Two large angular contact bearings carry the hub of an excavator's track drive on a fixed spindle. This nut sets their preload and must then stay exactly where it was set. Positions are outboard from the outer bearing's face.

- Spindle: thread M240 x 3, from 0 to 22 mm. Its end has five equally spaced slots, 20 mm wide, open outboard and starting at 12 mm; a separate flat piece, 4 mm thick, will lock the nut to one of them, within the thread's length.
- Bearing: press only on the inner ring, 240 to 266 mm in diameter. The outer ring turns.
- Setting: in steps of 0.04 mm or finer.
- Room: the turning hub leaves 310 mm in diameter; the next part starts at 47 mm.
- Thrust: allow 96 kN, as much as the full chain pull.
- It runs in gear oil, up to 90 °C.
- 3,000 are needed a year.

Fine setting comes from the count of holes. Eighteen holes in the nut against the spindle's five slots line up every 4°, and 3 mm × 4/360 = 0.03 mm. The holes are M8 threads on a 266 mm circle, so the same ones take the spanner and then the lock's screws.

The nut is 18 mm thick, which leaves 4 mm of the spindle's thread for the locking piece. The first 5 mm are bored clear, and the other 13 mm carry the thread. Even with 96 kN its shear is only about 96,000 N / (π × 240 × 13 / 2 mm²) = 20 MPa. Ductile iron is ample for that, and a sand-cast ring needs far less turning than a solid disc.

The flat face ends at 266 mm, the edge of the bearing's inner ring. From there it slopes back 3 mm to the 290 mm rim, so it presses on nothing that turns.

The model, in CadQuery:

```python
"""Lock nut. Sets the main bearings. Its holes take the spanner, and then the lock plate's screws.

The outer bearing's face is z = 0, and outboard is -z.
"""

import cadquery as cq

M8 = 8
SPINDLE_R = 120
NUT_W = 18
NUT_R = 145
NUT_HOLE_R = 133
NUT_HOLES = 18
NUT_RELIEF = 5
NUT_CHAMFER = 1

nut = (
    cq.Workplane("XZ")
    .polyline([
        (SPINDLE_R, -NUT_RELIEF),
        (SPINDLE_R + 0.5, -NUT_RELIEF),
        (SPINDLE_R + 0.5, 0),
        (SPINDLE_R + 13, 0),
        (NUT_R, -3),
        (NUT_R, -NUT_W + NUT_CHAMFER),
        (NUT_R - NUT_CHAMFER, -NUT_W),
        (SPINDLE_R, -NUT_W),
    ])
    .close()
    .revolve(360, (0, 0, 0), (0, 1, 0))
)

nut = (
    nut.copyWorkplane(cq.Workplane("XY"))
    .polarArray(NUT_HOLE_R, 180 / NUT_HOLES, 360, NUT_HOLES)
    .hole(M8)
)

result = nut
```
